Inside a soft-serve freezing cylinder of 95 mm bore turns a beater. Along its shaft, three carriers hold a helical rod and two plastic scrapers that clean the frozen wall. Design this carrier; all three are the same part.

Looking along the shaft, with the origin on its axis and y toward one scraper:

- The shaft is 22 mm thick.
- The helix is an 8 mm rod. Its inner side runs at radius 26, and it meets each carrier on the +x axis.
- The scraper is 5 mm thick. Its root sits at x = 4.5, y = 38.5, and it leans 50° from y toward -x, the way it travels. It must swing 8° either way, and drop in and out by hand.
- The second scraper is opposite, turned by 180°.
- Slots in the scrapers, 6.6 mm wide along the shaft, straddle the carrier.

The beater's peak torque is 65 N m, shared by three carriers. The part lies in ice cream at about -6 °C and is washed daily. Two beaters per kiosk and 200 kiosks make 1,200 a year.

Everything this part does lies in one plane, so a flat laser-cut plate can do it. I choose 6 mm stainless 304: food-safe, weldable to shaft and helix, and 0.3 mm clear on each side in the scrapers' slots.

The hub is a disc of radius 25.95, which touches the helix for welding. Its 22.2 mm bore slips over the shaft.

Each of two arms ends in an open fork. The fork's flanks start 0.3 mm from the scraper at its root and open by 8° a side. The scraper can thus hinge, and the product swings its edge onto the wall. An open fork needs no pin that could get lost in the food. The arm's tip stays about 1 mm off the wall.

If all the torque went through the scrapers, each arm would carry 65 / 3 / 2 / 0.0475 = 228 N. On an arm 25 mm wide that gives 8 MPa at the hub. Tumbling takes off the burrs.

The part in CadQuery (millimetres):

```python
"""Spider."""

from math import cos, radians, sin, tan
import cadquery as cq

SPIDER_T = 6
HELIX_R = 30
HELIX_ROD = 8
BLADE_T = 5

BLADE_ROOT = cq.Vector(4.5, 38.5)
BLADE_RAKE = 50
BLADE_PLAY = 0.3
BLADE_SWING = 8
BLADE_OUT, BLADE_LEAD = (cq.Vector(-sin(radians(BLADE_RAKE + a)), cos(radians(BLADE_RAKE + a))) for a in (0, 90))


def seat(along, side):
    """A corner of the blade's seat, so far out from its root, on one side of the blade."""
    half = BLADE_T / 2 + BLADE_PLAY + along * tan(radians(BLADE_SWING))
    return (BLADE_ROOT + BLADE_OUT * along + BLADE_LEAD * (side * half)).toTuple()[:2]


def make_spider():  # each arm has a forked seat that a scraper hinges in
    base = cq.Workplane("XY").workplane(offset=-SPIDER_T / 2)
    arm = (
        base.polyline([(-9, 0), (16, 0), (16, 43), (5, 46.2), seat(4, -1), seat(0, -1), seat(0, 1), seat(7, 1), (-9, 36)])
        .close()
        .extrude(SPIDER_T)
    )
    for x, y, radius in ((16, 43, 2), (5, 46.2, 0.5), (-9, 36, 2)):
        arm = arm.edges("|Z").edges(cq.selectors.NearestToPointSelector((x, y, 0))).fillet(radius)
    return (
        base.circle(HELIX_R - HELIX_ROD / 2 - 0.05)
        .extrude(SPIDER_T)
        .union(arm)
        .union(arm.rotate((0, 0, 0), (0, 0, 1), 180))
        .faces(">Z")
        .workplane(origin=(0, 0, 0))
        .hole(22.2)
    )


result = make_spider()
```
